Foam discs, 38 mm across and 3 mm thick, stand in a 39.2 mm tube over a flat channel in a toy robot's head. This part shoves the lowest disc forward at least 12 mm to a spinning rotor, holds up the others meanwhile, and goes back behind the stack. From the tube's axis, with y to the rear, the channel's walls stand at x = ±19.6 mm. The one at x = -19.6 ends at y = 20, where a side guide at x = -30.2 takes over up to y = 43; the floor ends at y = 50.5. The nylon pin that drives it is 4 mm thick and circles at 9.5 mm radius round x = -16, y = 35; home is at its rearmost point. If it jams in mid-stroke, the pin pushes with 18 N. No grease may reach the foam. 60,000 are needed yearly.

It has to slide under the second disc, whose underside is 3 mm up, so it is a flat plate 2.4 mm thick. Acetal slides dry on the floor and against the nylon pin. The flat shape needs only a simple two-plate mould.

The front is hollowed to a 21.6 mm radius. At home it lies 2 mm behind the tube's bore, so the next disc drops freely. The 19 mm stroke then moves the disc about 16 mm. The hollow leaves two horns, which end up 7 mm past the tube's axis and keep the waiting discs from tipping.

The pin circles off to one side, so a tail reaches out to x = -30 with a cross slot 4.2 mm wide. The push can be 25.5 mm off centre. With friction of 0.2 that needs 2 × 0.2 × 25.5 = 10 mm between opposite guide contacts; the plate has about 30 mm, so it won't jam. The bar behind the slot is 2.9 mm wide and takes the pull on the way back. A jam in mid-stroke is hardest on the tail, since the pin can then pull at x = -25.5, 6.1 mm outside the plate's edge. If the strip ahead of the slot, also 2.9 mm wide, takes all 18 N, it sees about 18 × 6.1 / 3.4 = 32 MPa, half of acetal's yield stress of about 65 MPa. But the tension peaks in the inner corner where the tail leaves the plate, at x = -19.4, y = 39.5. Nearly sharp, with a radius of 0.1 mm, this corner would raise it some 2.5 times, to 80 MPa, which is beyond yield. Its 0.5 mm radius keeps that to about 1.6 times, or 51 MPa. At the end of the stroke the tail is still 0.5 mm behind the end of the channel's wall, so the radius clears it.

The part in CadQuery (millimetres):

```python
"""Pusher. Drawn back, behind the lowest disc; the crank's pin runs in the slot of its tail."""

import cadquery as cq

PIN_D = 4
CHANNEL = 19.6
FEED_X = -16
FEED_Y = 35
CRANK = 9.5
PUSHER_T = 2.4
PUSHER_TAIL = -30
PUSHER_CLEAR = 2  # how far behind the magazine's bore the pusher parks
PUSHER_ROOT = 0.5  # inside radius where the tail leaves the plate; it clears the end of the channel's wall

slot_y, half = FEED_Y + CRANK, CHANNEL - 0.2
outline = [
    (-half, 12),
    (half, 12),
    (half, slot_y + 5),
    (PUSHER_TAIL + 4, slot_y + 5),
    (PUSHER_TAIL, slot_y),
    (PUSHER_TAIL, slot_y - 5),
    (-half, slot_y - 5),
]
bore = cq.Workplane("XY").circle(CHANNEL + PUSHER_CLEAR).extrude(PUSHER_T)
slot = (
    cq.Workplane("XY")
    .center(FEED_X, slot_y)
    .slot2D(2 * CRANK + 0.6 + PIN_D + 0.2, PIN_D + 0.2)
    .extrude(PUSHER_T)
)
pusher = (
    cq.Workplane("XY")
    .polyline(outline)
    .close()
    .extrude(PUSHER_T)
    .edges(cq.selectors.NearestToPointSelector((-half, slot_y - 5, PUSHER_T / 2)))
    .fillet(PUSHER_ROOT)
    .cut(bore)
    .cut(slot)
)

result = pusher
```
